The uppermost plate of a test-tube rack guides fifteen 16 mm tubes, 3 at 21 mm and 5 at 22 mm pitch about the rack's middle, and its front edge is where a gloved hand steadies the rack. Both end walls are of 4 mm polypropylene sheet. The front wall, its outer face 63 mm before the middle, ends under the plate, while the back wall, its outer face 63 mm behind, runs on upwards and has side notches 7.2 mm deep and 6.2 mm high. Racks stand at 66 mm pitch on a deck that ends 85 mm before the rack's middle, a full rack weighs less than 1 kg, dilute acid may spill, and the yearly need is 900.

The back wall's notches call for a 6 mm sheet. I use polypropylene, which welds to the walls and resists the acid. The laser cuts the outline and fifteen 17 mm holes, and a router then rounds the front edge.

The plate runs 19 mm past the front wall as a lip, long enough for fingertips underneath and still 3 mm short of the deck's edge. Its upper edge has a 3 mm radius and its corners 2 mm, for the glove.

At the back two ears, 7 mm wide, sit in the wall's notches. At the front there are none: the plate lies on the wall's upper edge and is welded there, which leaves the lip unbroken.

The width of 65.7 mm leaves 0.3 mm to the next rack, so each can be lifted out alone.

The model, in FreeCAD:

```python
"""Rack top."""

import FreeCAD as App
import Part
from FreeCAD import Vector

RACK_W = 65.7
RACK_Y = (-158, -32)
RACK_T = 4
RACK_TOP_T = 6
RACK_L = RACK_Y[1] - RACK_Y[0]
RACK_LIP = 19
RACK_LIP_R = 3
EAR_W = 7
TUBE_HOLE = 17
TUBE_PITCH = (21, 22)
TUBE_GRID = (3, 5)


def rack_plate(hole, thickness, lip=0):
    """A shelf with ears that sit in the walls' notches; a lip takes the place of the front ears."""
    front = -RACK_L / 2 - lip
    plate = Part.makeBox(RACK_W, RACK_L + lip, thickness, Vector(-RACK_W / 2, front, 0))
    if lip:
        corners = [
            e for e in plate.Edges
            if abs(e.BoundBox.ZLength - thickness) < 0.01 and abs(e.CenterOfMass.y - front) < 0.01
        ]
        plate = plate.makeFillet(2, corners)

    cuts = []
    notch_w = RACK_W - 2 * EAR_W
    for k in (1,) if lip else (-1, 1):
        corner = Vector(-notch_w / 2, k * RACK_L / 2 - RACK_T, -1)
        cuts.append(Part.makeBox(notch_w, 2 * RACK_T, thickness + 2, corner))
    for i in range(TUBE_GRID[0]):
        for j in range(TUBE_GRID[1]):
            x = (i - (TUBE_GRID[0] - 1) / 2) * TUBE_PITCH[0]
            y = (j - (TUBE_GRID[1] - 1) / 2) * TUBE_PITCH[1]
            cuts.append(Part.makeCylinder(hole / 2, thickness + 2, Vector(x, y, -1)))
    return plate.cut(cuts)


plate, front = rack_plate(TUBE_HOLE, RACK_TOP_T, RACK_LIP), -RACK_L / 2 - RACK_LIP

# the rounded lip
waste = Part.makeBox(
    2 * RACK_W, 2 * RACK_LIP_R, 2 * RACK_LIP_R,
    Vector(-RACK_W, front - RACK_LIP_R, RACK_TOP_T - RACK_LIP_R),
)
rounding = Part.makeCylinder(
    RACK_LIP_R, 2 * RACK_W + 2,
    Vector(-RACK_W - 1, front + RACK_LIP_R, RACK_TOP_T - RACK_LIP_R), Vector(1, 0, 0),
)

result = plate.cut(waste.cut(rounding)).removeSplitter()
Part.show(result)
```
